This is one side member of the inner frames in a two-stage scissor lift. Measure along the arm from its middle pivot.

- Pivots on the centre line at −490, 0 and +490 mm. Each is a welded-in steel boss, 49.8 mm in diameter and 44 mm long.
- Cross members are welded to the inner face at ±400 mm.
- The −490 pivot lies 44.5 mm from a flat plate. The arm tilts from 8° to 40° to that plate and must never touch it.
- Each pin's keeper needs two M4 threads in the inner face, 28 mm from the pivot and 20 mm above and below centre. They lie toward the middle; at the middle pivot, toward +490.
- Worst load, payload all on one side: 2.8 kN m bending at a cross member with 42 kN along the arm.
- 800 arms a year, used indoors.

Bending, thrust and weldability point to a closed section, so the arm is sawn from 80 × 40 × 4 mm box in S355. Its section modulus is about 16,200 mm³ and its area 855 mm². The worst stress is 173 + 49 = 222 MPa, below the 355 MPa yield. A 90 mm section would be stiffer, but its half-height of 45 mm would touch the plate.

The ends are cut at 30°, parallel to each other, 526 mm from the middle on the centre line. This brings the corner nearest the plate to 42 mm from the pivot, so it clears by over 2 mm at any angle. A square end would put that corner 54 mm from the pivot, and it would strike as the arm rises.

Three 50 mm holes pass through both walls, so each boss is welded on two sides. The 4 mm wall takes the keepers' M4 threads, tapped after welding.

The model, in CadQuery:

```python
"""Scissor arm."""

import math
import cadquery as cq

ARM_L, ARM_H, ARM_W, ARM_WALL, ARM_END, ARM_MITRE = 980, 80, 40, 4, 36, 30
BOSS_D = 50
KEEPER_SCREW = (28, 20)
KEEPER_THREAD = 4

KEEPER_SCREWS = [(KEEPER_SCREW[0], z) for z in (-KEEPER_SCREW[1], KEEPER_SCREW[1])]

ARM_PINS = (-ARM_L / 2, 0, ARM_L / 2)

end, slant = ARM_L / 2 + ARM_END, ARM_H / 2 * math.tan(math.radians(ARM_MITRE))

bore = (
    cq.Workplane("XZ")
    .rect(ARM_W - 2 * ARM_WALL, ARM_H - 2 * ARM_WALL)
    .extrude(end + ARM_H, both=True)
    .edges("|Y")
    .fillet(ARM_WALL)
)
mitre = (
    cq.Workplane("YZ")
    .polyline([(-end + 2 * slant, -ARM_H), (end + 2 * slant, -ARM_H), (end - 2 * slant, ARM_H), (-end - 2 * slant, ARM_H)])
    .close()
    .extrude(ARM_W, both=True)
)
pin_holes = (
    cq.Workplane("YZ")
    .pushPoints([(pin, 0) for pin in ARM_PINS])
    .circle(BOSS_D / 2)
    .extrude(ARM_W, both=True)
)
screw_holes = (
    cq.Workplane("YZ")
    .pushPoints([(pin + (y if pin <= 0 else -y), z) for pin in ARM_PINS for y, z in KEEPER_SCREWS])
    .circle(KEEPER_THREAD / 2)
    .extrude(ARM_W, both=True)
)

arm = (
    cq.Workplane("XZ")
    .rect(ARM_W, ARM_H)
    .extrude(end + ARM_H, both=True)
    .edges("|Y")
    .fillet(2 * ARM_WALL)
    .cut(bore)
    .intersect(mitre)
    .cut(pin_holes)
    .cut(screw_holes)
)

result = arm
```
